Each blade of a folding drone propeller swings on a pivot between a hub plate and a cover, both aluminium. Design the pivot's load-bearing part.

From the floor of the hub's seat:
- hub seat, 6.0 mm bore: 0 to 1.5 mm
- washer: 1.5 to 2 mm
- nylon blade, 6.2 mm eye: 2 to 7.5 mm
- second washer: 7.5 to 8 mm
- wave spring, 8 mm bore: 8 to 9.8 mm
- cover seat, 6.0 mm bore: 9.8 mm to its floor at 10.9 mm

An M4 screw runs down the middle into the hub and must tighten to 1 kN without squeezing the blade. At top speed the blade pulls outward with 1.2 kN. It folds 90° back and 103° forward. Rain reaches the joint. Eight per aircraft makes 1,600 a year.

A plain sleeve does both jobs: it carries the blade's pull, and it stops the screw from clamping the blade. At 10.9 mm long it bottoms in both seats, so the spring alone presses the washers.

The outside is 5.95 mm, which slips into the 6.0 mm seats and lets the blade turn. The bore is 4.2 mm for the M4 screw, leaving 14 mm² of metal.

The blade sits nearer the hub, so that end takes about 700 N of the 1.2 kN: 50 MPa in shear. Bending between the seats reaches about 130 MPa, ignoring help from the screw, and the screw's 1 kN adds 72 MPa of compression. Stainless 303 yields at about 240 MPa, resists rain and machines freely. The bush is turned, drilled and parted from bar.

The model, in CadQuery:

```python
"""Pivot bush. Seated in hub and cover, it takes the blade's 1.2 kN in double shear. The screw comes tight on it, so the wave spring alone sets the hinge's friction."""

import cadquery as cq

ROOT_T = 5.5
WASHER_T = 0.5
BUSH_D = 6
SPRING_H = 1.8
SPRING_POCKET = (10.2, 1.5)
HUB_SEAT = 1.5
COVER_SEAT = 2.6
BUSH_BORE = 4.2
BUSH_PLAY = 0.05
HINGE_H = ROOT_T + 2 * WASHER_T + SPRING_H - SPRING_POCKET[1]
d = BUSH_D - BUSH_PLAY
bore = BUSH_BORE
length = HUB_SEAT + HINGE_H + COVER_SEAT

result = cq.Workplane("XY").circle(d / 2).circle(bore / 2).extrude(length)
```
